- A light cable trough runs along the floor beside a robot track. This part ties it to the track's bed.
- It is welded to the flat underside of the near beam: 60 above the floor, from 150 to 250 off the bed's centre line. The beam's corners are rounded to 12, so the flat itself runs from 162 to 238.
- The trough is held by one M6 screw, pointing across the bed, with its axis 47 above the floor. The face it pulls against stands about 325 from the centre line.
- Load: 50 N at the trough, in any direction.
- Feet stand to either side along the beam, so keep it under 150 long.
- Dusty hall; it is painted with the bed.
- 60 a year.

The part has to reach 75 mm out from under the beam and turn down to face the trough. An angle of 3 mm S235 does that with one bend, laser-cut, with no tooling to pay for at 60 a year.

The flat leg laps 50 mm under the beam, 38 of it on the flat, which gives the welder two good seams. It runs out to the lip, which ends 40 above the floor. The piece is 95 long. Where the beam's flat ends, 50 N x 87 mm over 142 mm³ is about 31 MPa.

The 6.6 mm hole sits in the lip, 37 off the middle of its length. Its edge is only about 3 mm from the bend, where a hole cut in the flat could be pulled oval, so it is drilled after bending.

CAD program (OpenSCAD, mm):

```openscad
// Trough bracket.

$fn = 96;

CLEAR = 6.6;  // M6
T = 3;        // sheet thickness
BEND_R = 3.5; // inside radius
BEAM_LOW = 60;
TROUGH_W = 95;
TROUGH_OUT = -325;
TROUGH_HOLE = [-37, 47];
TROUGH = [[-200, BEAM_LOW - T / 2], [TROUGH_OUT, BEAM_LOW - T / 2], [TROUGH_OUT, 40]];

function arc(centre, r, from, to, steps = $fn / 4) =
    [for (i = [0:steps])
        let (a = from + (to - from) * i / steps)
        centre + r * [cos(a), sin(a)]];

// The section of a sheet of thickness t, folded square along this centre line:
// in along the beam, then down.
module folded(points, t) {
    start = points[0];
    end = points[2];
    bend = points[1] + (BEND_R + t / 2) * [1, -1];
    polygon(concat(
        [start + [0, t / 2]],
        arc(bend, BEND_R + t, 90, 180),
        [end - [t / 2, 0], end + [t / 2, 0]],
        arc(bend, BEND_R, 180, 90),
        [start - [0, t / 2]]
    ));
}

difference() {
    rotate([90, 0, 0])
        linear_extrude(height = TROUGH_W, center = true)
            folded(TROUGH, T);
    translate([TROUGH_OUT, TROUGH_HOLE[0], TROUGH_HOLE[1]])
        rotate([0, 90, 0])
            cylinder(h = 2 * T, d = CLEAR, center = true);
}
```
